Cords stretch, so the drive cord of our child's hand needs an anchor that can be drawn along by a screw while the hand is worn. Design the anchor.

It slides in a square way, 6.6 by 6.6 mm, on the outside of the cuff. Measured from the seat of the screw's head, the way begins at 2.2 mm and is open from 17.5 mm on. The screw is a 2.9 × 19 tapping screw on the way's centre line; its head is captive and turns in place. The anchor's foot must travel from 2.2 to 12.2 mm.

A braided cord, 0.8 mm thick, is tied to the anchor and pulls it out of the way with 19 N, at about 18° to the way's line. The knot has to stay outside the way at every setting and must not be cut by an edge. Expect sweat and washing. We build 40 hands a year, with one anchor in each.

A 6 mm square pin, 24 long, fits the way with 0.3 mm on each side and cannot turn with the screw. PA12 takes a tapping screw directly, so no nut is needed. It is powder-printed lying down, so that the cord pulls along the layers.

The pilot is 2.3 mm and 17.5 deep. With the foot at 2.2 mm the screw enters 16.8 mm and does not bottom. At 12.2 it still enters 6.8 mm, of which about 4.5 is full thread behind the point.

Above 18.5 mm the pin thins to a 3 mm tab with a 1.6 mm eye at 20.6. At the lowest setting the eye stands at 22.8 mm, clear of the way's mouth at 17.5. The eye's edges are rounded to 1 mm to spare the cord. Beside the eye, 3 × 4.4 mm less the rounding leaves about 12 mm² for 19 N, or 1.6 MPa, so the tab is sized by the knot and not by strength. The cord's slant adds 19 N × sin 18°, or 6 N, sideways. At 12.2 mm the eye stands 15.3 mm beyond the way's mouth, so the 6 mm square bends there with 90 N·mm, or 2.5 MPa, and at most 3.5 MPa across its corners, which PA12 bears easily. A small chamfer on the foot leads it in.

The part in CadQuery (millimetres):

```python
"""Tensioner. A square pin that its screw draws down; the cord is tied through the rounded eye.
The foot is at z = 0 and the eye above it; the seat of the screw's head lies 2.2 to 12.2 mm below the foot."""

import cadquery as cq

LEAD_IN = 0.4
CORD_HOLE = 1.6
TENSIONER_SIDE = 6
TENSIONER_LONG = 24
TENSIONER_PILOT, TENSIONER_PILOT_DEEP, EYE_Z, EYE_TAB, EYE_EDGE = 2.3, 17.5, 20.6, 3, 1

pin = (
    cq.Workplane("XY")
    .box(TENSIONER_SIDE, TENSIONER_SIDE, TENSIONER_LONG, centered=(True, True, False))
    .faces("<Z")
    .edges()
    .chamfer(LEAD_IN)
)

shoulders = (
    cq.Workplane("XY", origin=(0, 0, TENSIONER_PILOT_DEEP + 1))
    .pushPoints([(0, side * (EYE_TAB + TENSIONER_SIDE) / 2) for side in (-1, 1)])
    .rect(TENSIONER_SIDE, TENSIONER_SIDE)
    .extrude(TENSIONER_LONG)
)
eye = cq.Workplane("XZ", origin=(0, 0, EYE_Z)).circle(CORD_HOLE / 2).extrude(EYE_TAB, both=True)

pin = pin.cut(shoulders).cut(eye)
pin = pin.edges("%CIRCLE or (|X and >Z)").fillet(EYE_EDGE)

pilot = cq.Workplane("XY").circle(TENSIONER_PILOT / 2).extrude(TENSIONER_PILOT_DEEP)
pin = pin.cut(pilot).faces("<Z").edges("%CIRCLE").chamfer(LEAD_IN)

result = pin
```
